- A floor robot's front caster swivels on this pin. It must stay fast in the fork, turn freely in the chassis, and not drop out when the robot is lifted.
- Datum: lower face of the fork's hub, heights upward, mm. The floor is 25 below.
- Fork: acetal hub from 0 to 8.95, bore 5.0 at the bottom, narrowing to 4.92 from height 3.5 up.
- Chassis: ABS boss from 9 to 18, bore 5.35 at the bottom and 5.2 at the top.
- Free room: up to 22 above the datum, and 5 below it.
- Worst load: the robot is set down on its nose. 33 N then acts upward 6 behind the axis, with 10 N sideways at the floor.
- Wet floors, hair and dust.
- 50,000 a year.

A plain pin with a head suits cold heading, which at 50,000 a year beats turning each one from bar. I take C10C steel and nickel it against wet floors.

The shank is 5 mm thick and 21 long. Bending is greatest where it enters the chassis: 10 N x 34 mm is 340 N mm sideways, and 33 N x 6 mm is 198 N mm fore and aft. As they stand at right angles, together they make √(340² + 198²) = 393 N mm. Over a section modulus of 12.3 mm³ that gives 32 MPa, which is low for this steel.

The 8 mm head bears on the fork's underside. A knurl from 1 to 8.5 mm bites into the acetal, so that fork and stem turn together, and the smooth part above runs in the chassis bore. At 18.1 mm, just above the boss, a rolled groove 4 mm in diameter takes a bought retaining clip. It only carries the caster's weight when the robot is lifted. The tip is chamfered for entry.

CAD program (CadQuery, mm):

```python
"""Caster stem."""

import cadquery as cq

CASTER_ROOF = 34
CASTER_BOSS = 43
SHAFT = 5

STEM_Z, STEM_L, STEM_GROOVE = CASTER_ROOF - 9, 21, CASTER_BOSS + 0.1

r, groove = SHAFT / 2, STEM_GROOVE - STEM_Z
stem = (  # knurled where the fork sits
    cq.Workplane("XZ")
    .polyline([
        (0, -1.6), (4, -1.6), (4, 0), (r, 0),
        (r, groove), (2, groove), (2, groove + 0.75), (r, groove + 0.75),
        (r, STEM_L - 0.4), (r - 0.4, STEM_L), (0, STEM_L),
    ])
    .close()
    .revolve(360, (0, 0), (0, 1))
    .faces("<Z").edges().fillet(0.4)
)

result = stem
```
